- Holds two inductive sensors over steel flags on the floor, so that a rail car finds its stopping place.
- Datum: the floor and an upright mounting face, 50 mm wide.
- Two M6 screws pass into that face on its centreline, 300 and 325 mm up.
- The sensors are M18 barrels, upright, 49 mm either side of the centreline and 30 mm out from the face. Each is held by two nuts, 24 mm across flats.
- Their lower ends belong 116 mm above the floor, 5 mm over the flags; up to 62 mm of barrel may hang below its support.
- The car starts and stops all day, and the sensors must not shake.
- 80 a year.

The barrels need a level support at 178 mm, and the screws sit well above it on an upright face. One folded piece covers both: a shelf 182 × 50 mm and an upright that ends at 345 mm.

The sheet is 5 mm S355 with an 8 mm inner radius. The upright is only 50 mm wide, like its mounting face. Its lowest 26 mm runs the shelf's full width, which gives the shelf a folded edge and keeps its ends from nodding.

The sensor holes are 18.5 mm. At 30 mm out, the nuts' corners stay about 16 mm from the face and so clear the bend. The holes are drilled after folding, so the bend's tolerance doesn't move the sensors. Fine height is set with the nuts. The hanger is powder-coated.

CAD program (build123d, mm):

```python
"""Sensor hanger.

From the centreline of the mounting face, level with the shelf's underside, 178 mm above the floor; the shelf points to -y.
"""

import math
from functools import cache
from build123d import *

CROSS_ROWS = (300, 325)
BARREL_D = 18
BARREL_HOLE = BARREL_D + 0.5
SHELF_Z, SHELF_T, SHELF_R, SHELF_DEEP, SHELF_SENSOR = 178, 5, 8, 50, 30
HANGER_W = 50
HANGER_TOP = 345
HANGER_BAR_W = 182
HANGER_BAR_H = 26
HANGER_SENSOR_X = 49
CLEAR = {4: 4.5, 5: 5.5, 6: 6.6, 8: 9, 10: 11, 12: 13.5, 16: 17.5}
SIDES = (-1, 1)


def outline(*corners):
    """A polygon that faces +z whichever way its corners run."""
    turn = sum(a[0] * b[1] - b[0] * a[1] for a, b in zip(corners, corners[1:] + corners[:1]))
    with BuildSketch() as shape:
        Polygon(*(corners if turn > 0 else corners[::-1]), align=None)
    return shape.sketch


def folded(corners, t, r):
    """The section of a sheet of thickness t, folded square with inner radius r; corners run along its outside."""
    outer = [Vector(*p) for p in corners]
    ways = [(b - a).normalized() for a, b in zip(outer, outer[1:])]
    inward = [Vector(-w.Y, w.X) * math.copysign(t, ways[0].cross(ways[1]).Z) for w in ways]
    shifts = [inward[0], *(a + b for a, b in zip(inward, inward[1:])), inward[-1]]
    inner = [p + s for p, s in zip(outer, shifts)]
    with BuildSketch() as section:
        add(outline(*[(p.X, p.Y) for p in outer + inner[::-1]]))
        for bends, radius in ((inner[1:-1], r), (outer[1:-1], r + t)):
            fillet([section.vertices().sort_by_distance(bend)[0] for bend in bends], radius)
    return section.sketch


@cache
def make_sensor_hanger():
    with BuildPart() as hanger:
        extrude(Plane.YZ * folded([(0, HANGER_TOP - SHELF_Z), (0, 0), (-SHELF_DEEP, 0)], SHELF_T, SHELF_R), HANGER_BAR_W / 2, both=True)
        with BuildSketch(Plane.XZ):
            for s, side in zip(SIDES, (Align.MAX, Align.MIN)):
                with Locations((s * HANGER_W / 2, HANGER_BAR_H)):
                    RectangleRounded(HANGER_BAR_W, HANGER_TOP, SHELF_R, align=(side, Align.MIN))
            with Locations(*[(0, z - SHELF_Z) for z in CROSS_ROWS]):
                Circle(CLEAR[6] / 2)
        extrude(amount=SHELF_T, mode=Mode.SUBTRACT)
        with Locations(*[(s * HANGER_SENSOR_X, -SHELF_SENSOR, SHELF_T) for s in SIDES]):
            Hole(BARREL_HOLE / 2, SHELF_T)
    return hanger.part


result = make_sensor_hanger()
```
